At the end of a linear axis, a urethane rod 12 mm in diameter and 50 mm long stops a runaway carriage. Design what carries the rod. The end block offers a reamed 8 mm bore, 7.5 mm deep; take its face and the bore's axis as datum. The rod's free end must stand 55 mm from that face, with 14 mm of it exposed for crushing.

The blow is about 1 kN along the axis, crushes the rod by some 12 mm, and must go into the block's face. The rod must neither buckle nor fall out. The base's side wall is 8.5 mm from the axis. The room is clean and dry, 0 to 40 °C, and 600 are needed each year.

It is a round piece, so it is turned from 6061. The body is 55 − 14 = 41 mm long and 16 mm in diameter, which leaves 0.5 mm to the side wall. An 8.04 mm stud, 7 mm long, presses into the bore without reaching its floor. The blow therefore goes through the shoulder: 1,000 N on 150 mm² is under 7 MPa.

The rod sits 36 mm deep. The last 4 mm are bored to 11.5 mm and grip its foot. The rest is 14 mm wide, giving 1 mm a side to swell while keeping the long rod from buckling.

Rubber keeps its volume, so the rod fills this bore at about 12 mm of crush and then turns stiff. The 1 mm wall carries that: 1 kN over the bore is 6.5 MPa, or about 45 MPa round the wall.

The part in build123d (millimetres):

```python
"""Far bumper holder."""

from build123d import *

PRESS = 0.02
LEAD_IN = 0.5  # chamfer of spigots and shaft ends
LENGTH = 2400
CAP_T = 11
BLOCK_L = 78
BASE_END = LENGTH - BLOCK_L
PLUG_L = 17
PLUG_XS = (CAP_T + PLUG_L, BASE_END - PLUG_L)  # the inner faces of the idler block and the stop block
STROKE, OVERTRAVEL = 2000, 6
CARRIAGE_L = 100
END_X = CARRIAGE_L / 2
IDLER_X = 74
ANCHOR_X = 80
BUMPER_L = 50
BUMPER_STROKE = 14
BUMPER_SEAT_D, BUMPER_SINK, HOLDER_BORE, HOLDER_DEPTH = 11.5, 4, 14, BUMPER_L - BUMPER_STROKE  # gripped at its foot, with room to swell
HOLDER_D, HOLDER_STUD_D, HOLDER_STUD_L = 16, 8, 7
YOKE_X = (-40, 16)
YOKE_TRAVEL = 6
YOKE_GAP = 1
TRAVEL_MIN = IDLER_X + YOKE_X[1] + YOKE_TRAVEL / 2 + YOKE_GAP + ANCHOR_X + BUMPER_STROKE
TRAVEL_MAX = TRAVEL_MIN + STROKE + 2 * OVERTRAVEL
HOLDER_LS = [abs(stop - plug) - END_X - BUMPER_STROKE for stop, plug in zip((TRAVEL_MIN, TRAVEL_MAX), PLUG_XS)]
X, Y, Z = Vector(1, 0, 0), Vector(0, 1, 0), Vector(0, 0, 1)
ON_FACE = (Align.CENTER, Align.CENTER, Align.MIN)


def facing(at, way):
    """A place whose z axis points that way."""
    return Plane(origin=at, z_dir=way, x_dir=Y if abs(way.X) else X).location


def holes(places, way, d, depth, counterbore=None, countersink=None):
    """Holes that enter at the places and run that way; counterbore is (diameter, depth)."""
    with Locations(*[facing(at, way) for at in places]):
        Cylinder(d / 2, depth, align=ON_FACE, mode=Mode.SUBTRACT)
        if counterbore:
            Cylinder(counterbore[0] / 2, counterbore[1], align=ON_FACE, mode=Mode.SUBTRACT)
        if countersink:
            Cone(countersink / 2, d / 2, (countersink - d) / 2, align=ON_FACE, mode=Mode.SUBTRACT)


def symmetric(corners):
    """The corners, completed about u = 0."""
    return [*corners, *[(-c[0], *c[1:]) for c in reversed(corners)]]


def outline(corners, mirrored=False):
    """A face through corners (u, v) or (u, v, radius)."""
    if mirrored:
        corners = symmetric(corners)
    face = Face(Wire.make_polygon([c[:2] for c in corners]))
    for u, v, radius in (c for c in corners if len(c) == 3):
        face = face.fillet_2d(radius, [face.vertices().sort_by_distance((u, v))[0]])
    return face if face.normal_at().Z > 0 else -face


def turned(corners):
    """A solid of revolution about z through corners (r, z)."""
    with BuildPart() as piece:
        with BuildSketch(Plane.XZ):
            add(outline(corners))
        revolve(axis=Axis.Z)
    return piece.part


length = HOLDER_LS[1]

stud = HOLDER_STUD_D / 2 + PRESS
with BuildPart() as holder:
    add(turned([(0, -HOLDER_STUD_L), (stud - LEAD_IN, -HOLDER_STUD_L), (stud, LEAD_IN - HOLDER_STUD_L), (stud, 0),
                (HOLDER_D / 2, 0), (HOLDER_D / 2, length), (0, length)]))
    holes([(0, 0, length)], -Z, BUMPER_SEAT_D, HOLDER_DEPTH, counterbore=(HOLDER_BORE, HOLDER_DEPTH - BUMPER_SINK))

result = holder.part
```
